Above each leaning window of a glovebox hangs a lamp, and it needs a hood that carries it and hides the tube from the people in front. 120 a year.

Datum: the eave, where the flat roof meets the window wall, and the middle of its length. Three M6 studs stand on the roof 24 behind the eave, at 0 and 650 either way. Two roof ribs, 40 wide, end 7 behind the eave at 480 either way. End flanges rise 30 above the roof, 1780 apart. Shut window clamps stand 60 out from the wall just below the eave.

The lamp is 1590 long, 44 high and 43 deep, and weighs 1.7 kg. Its cord leaves upward through a 25 grommet. The hood is taken off to reach the clamps.

One sheet of 2 mm DC01, laser-cut and folded twice, does the job without tooling. It is 1778 long, to drop between the flanges, and is powder-coated.

The top lies on the roof and reaches 100 beyond the eave, clear of the clamps. The front drops 129, enough for the lamp's height below them. A lip then runs 43 back and 31 down, under the tube, so that someone standing in front doesn't look into it.

Three slots 9 wide are open to the rear edge. With the nuts slackened the hood slides off forward. Two notches, 52 wide and 40 deep, pass the ribs' ends with 6 to spare on each side. The cord's hole is 25, in the middle.

With lamp and ends the hood weighs about 11 kg, centred some 67 before the eave. The eave is bent to a radius of 6, so the hood tips about the end of the flat roof, some 5 behind the eave. The studs, 19 behind that line, hold down about 140 N each.

The part in CadQuery (millimetres):

```python
"""Window hood. The origin is the outer front corner of its top, at mid-length: 100 before the eave and 2 above the roof. y runs back."""

import cadquery as cq

RIB_X = 480
HOOD_L = 1778
HOOD_T = 2
HOOD_SECTION = [(140, 0), (0, 0), (0, -129), (43, -160)]
HOOD_STUD_XS, HOOD_STUD_Y = (-650, 0, 650), 124
HOOD_CORD_AT, GROMMET_HOLE = (0, 55), 25
HOOD_NOTCH = (52, 40)  # round the end of a roof rib


def inset(points, t):
    """The line that runs t to the left of an open line."""
    spots = [cq.Vector(*p) for p in points]
    lefts = [cq.Vector(a.y - b.y, b.x - a.x).normalized() for a, b in zip(spots, spots[1:])]
    moved = [p + (m + n) * (t / (1 + m.dot(n))) for p, m, n in zip(spots, lefts[:1] + lefts, lefts + lefts[-1:])]
    return [(p.x, p.y) for p in moved]


section = HOOD_SECTION
inner = inset(section, HOOD_T)
length = HOOD_L
studs = [(x, HOOD_STUD_Y) for x in HOOD_STUD_XS]

cover = (
    cq.Workplane("YZ", origin=(-length / 2, 0, 0))
    .polyline(section + inner[::-1])
    .close()
    .extrude(length)
)

# bends, with an inside radius of the sheet's thickness
for line, radius in ((section, 2 * HOOD_T), (inner, HOOD_T)):
    for y, z in line[1:-1]:
        cover = cover.edges(cq.selectors.NearestToPointSelector((0, y, z))).fillet(radius)

# open to the rear, so that it slides on
slots = (
    cq.Sketch()
    .push([(x, y + 16) for x, y in studs])
    .rect(9, 40)
    .reset()
    .vertices()
    .fillet(4)
    .reset()
)
notches = (
    cq.Sketch()
    .push([(x, section[0][0]) for x in (-RIB_X, RIB_X)])
    .rect(HOOD_NOTCH[0], 2 * HOOD_NOTCH[1])
    .reset()
    .vertices()
    .fillet(5)
    .reset()
)

underside = cq.Workplane("XY", origin=(0, 0, -HOOD_T))
cover = (
    cover
    .cut(underside.placeSketch(slots).extrude(HOOD_T))
    .cut(underside.center(*HOOD_CORD_AT).circle(GROMMET_HOLE / 2).extrude(HOOD_T))
    .cut(underside.placeSketch(notches).extrude(HOOD_T))
)

result = cover
```
